- Carries one hinge of an instrument's lid, closes the deck's opening around it and stops the open lid. The same part serves left and right: 1,000 a year.
- Frame: x rearward, z up from the bench, y from the block's middle plane, in mm.
- Hinge axis at x = 200, z = 330. A knurled friction insert, 12 mm in diameter and 30 long, turns with 2.5 N m and is pressed in along y.
- A lid arm, 8 thick, lies at y 16 to 24 (or -16 to -24). Its upper face, 4 from the axis, must stop when it points forward and 6.5° up.
- Mounted on a bracket's rear face at x = 191, with M4 threads at z = 290 and 309.
- Deck surface at z = 341; opening x 164.6 to 209.5, y ±25. From its front a slot for the arm, which stays open, runs on to x = 145 at y 15 to 25 (or -15 to -25).
- Someone leans on the open lid: 6.3 N m at the stop.
- In view when the lid is up.

A press fit, a stop and a thin roof in one small part call for milling from 6061 aluminium. It is painted like the deck, with the bore masked.

The body is 30 mm thick, as long as the insert, and its bore is 11.95 mm so that the knurl bites. A leg 8 mm thick runs down the bracket's face and has two M4 clearance holes.

The roof is 3 mm thick and flush with the deck. It is 49 mm wide, which leaves 0.5 mm around it and covers the arm on either side; that makes one part fit both hinges.

The roof's front edge is also the stop. Its underside is 8 mm above the axis, and an arm at 6.5° reaches that height 34.9 mm ahead of the axis, so the roof ends there. The 6.3 N m become 180 N, 5 mm out from the body. If 10 mm of the roof's length bear it, that is 60 MPa, far below yield.

The model, in CadQuery:

```python
"""Hinge block. Its roof closes the deck's opening, and stops the arm of the open lid."""

import math
import cadquery as cq

WALL = 3
DECK_Z = 344
DECK_STEP = 3
HINGE_X = 200
HINGE_Z = 330
LID_OPENS = 96.5
ARM_SECTION = 8
HINGE_LEG_X, HINGE_BLOCK_THICK, HINGE_ROOF_WIDE, HINGE_BOSS, HINGE_SCREWS_Z = (191, 199), 30, 49, 9, (290, 309)
HINGE_MARGIN = 8
TORQUE_D = 12
KNURL_BITE = 0.05
M4_CLEAR = 4.5

HINGE_ROOF_Z, PAST_UPRIGHT = (DECK_Z - DECK_STEP - WALL, DECK_Z - DECK_STEP), math.radians(LID_OPENS - 90)
HINGE_ROOF_X = (HINGE_X - (HINGE_ROOF_Z[0] - HINGE_Z - ARM_SECTION / 2 / math.cos(PAST_UPRIGHT)) / math.tan(PAST_UPRIGHT), HINGE_X + HINGE_BOSS)

(nose, tail), (front, back), low = HINGE_ROOF_X, HINGE_LEG_X, HINGE_SCREWS_Z[0] - HINGE_MARGIN
cheek = HINGE_Z - HINGE_BOSS / 2
front_bend = (front, HINGE_Z - HINGE_BOSS + 2)
back_bend = (back, cheek - tail + back)

piece = (
    cq.Workplane("XZ")
    .polyline([(nose, HINGE_ROOF_Z[1]), (nose, HINGE_Z), front_bend, (front, low), (back, low),
               back_bend, (tail, cheek), (tail, HINGE_ROOF_Z[1])])
    .close()
    .extrude(HINGE_BLOCK_THICK / 2, both=True)
)
for x, z in (front_bend, back_bend):
    piece = piece.edges(cq.selectors.NearestToPointSelector((x, 0, z))).fillet(6.5)

roof = (
    cq.Workplane("XY", origin=((nose + tail) / 2, 0, HINGE_ROOF_Z[0]))
    .rect(tail - nose, HINGE_ROOF_WIDE)
    .extrude(WALL)
)
torque_hole = (
    cq.Workplane("XZ", origin=(HINGE_X, 0, HINGE_Z))
    .circle((TORQUE_D - KNURL_BITE) / 2)
    .extrude(HINGE_BLOCK_THICK / 2, both=True)
)
screw_holes = (
    cq.Workplane("YZ", origin=(front, 0, 0))
    .pushPoints([(0, z) for z in HINGE_SCREWS_Z])
    .circle(M4_CLEAR / 2)
    .extrude(back - front)
)

result = piece.union(roof).cut(torque_hole).cut(screw_holes)
```
